We need the shaft for a drone's direct-drive motor, 800 a year. It holds the rotating bell to two bearings, and centres the rotor's hub on top.

Measure from the lower face of the lower bearing. Going up, the shaft passes a bearing with a 6 mm bore (0 to 5 mm), a spacer (5 to 17), a second bearing (17 to 22) and the bell's boss with a 5.99 mm bore (22 to 28). On the bell lies the hub, with a 7 mm reamed hole.

The rotor pulls the bell upward with up to 38 N at up to 4,700 rpm. That pull must reach the lower bearing through solid stops, not by friction. From below, an M3 x 8 screw with a 1.5 mm thick retaining disc closes the stack, and must clamp it tight. The torque goes straight from bell to hub. Rain gets in here.

Since rain reaches it, I choose stainless steel. Grade 303 turns cleanly, and journal and shoulder come from one chucking, so they run true together.

The journal is 6.005 mm, a light press in bearings and bell. Above it stands a head of 6.96 mm, 3 mm high. Its shoulder sits on top of the bell and stops it from being pulled off: 38 N on 9.7 mm² adds only 4 MPa to the screw's clamping. The same head enters the hub's 7 mm hole and centres it, so no separate spigot is needed.

The lower end stops 0.5 mm inside the bearing's face. The retaining disc therefore bears on the inner ring, and the screw clamps rings, spacer and bell against the head. If the shaft came flush, the disc could seat on it and leave the stack loose. With a gap of 0.2 mm that could still happen: each bearing may be up to 0.12 mm narrower than 5 mm, and two such bearings shorten the stack by 0.24 mm, which is 0.04 mm more than that gap. Of 0.5 mm they leave 0.26 mm for the tolerances of shaft, spacer and bell.

The M3 thread is 7.5 mm deep, for the 6 mm that the screw reaches in. Small chamfers lead both ends in.

The part in build123d (millimetres):

```python
"""Motor shaft. It stands upright; z = 0 lies 2 mm above the lower face of the lower bearing."""

import math
from typing import NamedTuple
from build123d import *

PITCH = {2.5: 0.45, 3: 0.5, 4: 0.7}
BELL_TOP = 26
BEARING_BORE = 6
PILOT_H = 2
SPIGOT_D = 7
SPIGOT_H = 3
FLIP = Rot(180, 0, 0)


def tan(degrees):
    return math.tan(math.radians(degrees))


def figure(points, plane=Plane.XY):
    """A sketch through corner points; a third number rounds that corner."""
    with BuildSketch(plane) as sketch:
        Polygon(*[p[:2] for p in points], align=None)
        for x, y, *radius in points:
            if radius and radius[0]:
                fillet(sketch.vertices().sort_by_distance((x, y, 0))[0], radius[0])
    return sketch.sketch


def turn(profile):
    """Adds the round body of a profile of (radius, z)."""
    revolve(figure(profile, Plane.XZ), Axis.Z)


class Holes(NamedTuple):
    """Like holes, each running down the -z of its place. kind: drill, ream or tap."""

    places: list
    d: float
    depth: float
    kind: str = "drill"
    blind: bool = False
    pitch: float = 0

    @property
    def lead(self):
        return self.pitch or PITCH[self.d]

    @property
    def drill_d(self):
        if self.kind == "tap":
            return round(self.d - self.lead, 1 if self.d > 3 else 2)
        return round(self.d - 0.2, 1) if self.kind == "ream" else self.d

    @property
    def drill_depth(self):
        """To the end of the drill's full diameter."""
        return self.depth + (3 * self.lead if self.kind == "tap" else 1 if self.kind == "ream" else 0)


def drill(*sets):
    for holes in sets:
        r, core, deep = holes.d / 2, holes.drill_d / 2, holes.drill_depth
        end = [(core, -holes.depth), (core, -deep), (0, -deep - core / tan(59))] if holes.blind else [(0, -holes.depth)]
        section = [(0, 0), (r, 0), (r, -holes.depth), *end]
        tool = Solid.revolve(figure(list(dict.fromkeys(section)), Plane.XZ).face(), 360, Axis.Z)
        with Locations(*holes.places):
            add(tool, mode=Mode.SUBTRACT)


JOURNAL_D = BEARING_BORE + 0.005
SHAFT_END = 0.5 - PILOT_H  # short of the lower ring's face, so that the retainer clamps rings, spacer and bell even if both bearings are 0.12 narrow
SHAFT_OUTSIDE = [(BEARING_BORE / 2 - 0.3, SHAFT_END), (JOURNAL_D / 2, SHAFT_END + 0.6), (JOURNAL_D / 2, BELL_TOP), (SPIGOT_D / 2 - 0.02, BELL_TOP),
                 (SPIGOT_D / 2 - 0.02, BELL_TOP + SPIGOT_H - 0.5), (SPIGOT_D / 2 - 0.5, BELL_TOP + SPIGOT_H)]
SHAFT_HOLE = Holes([Pos(0, 0, SHAFT_END) * FLIP], 3, 7.5, "tap", blind=True)

with BuildPart() as shaft:
    turn([(0, SHAFT_END), *SHAFT_OUTSIDE, (0, BELL_TOP + SPIGOT_H)])
    drill(SHAFT_HOLE)

result = shaft.part
```
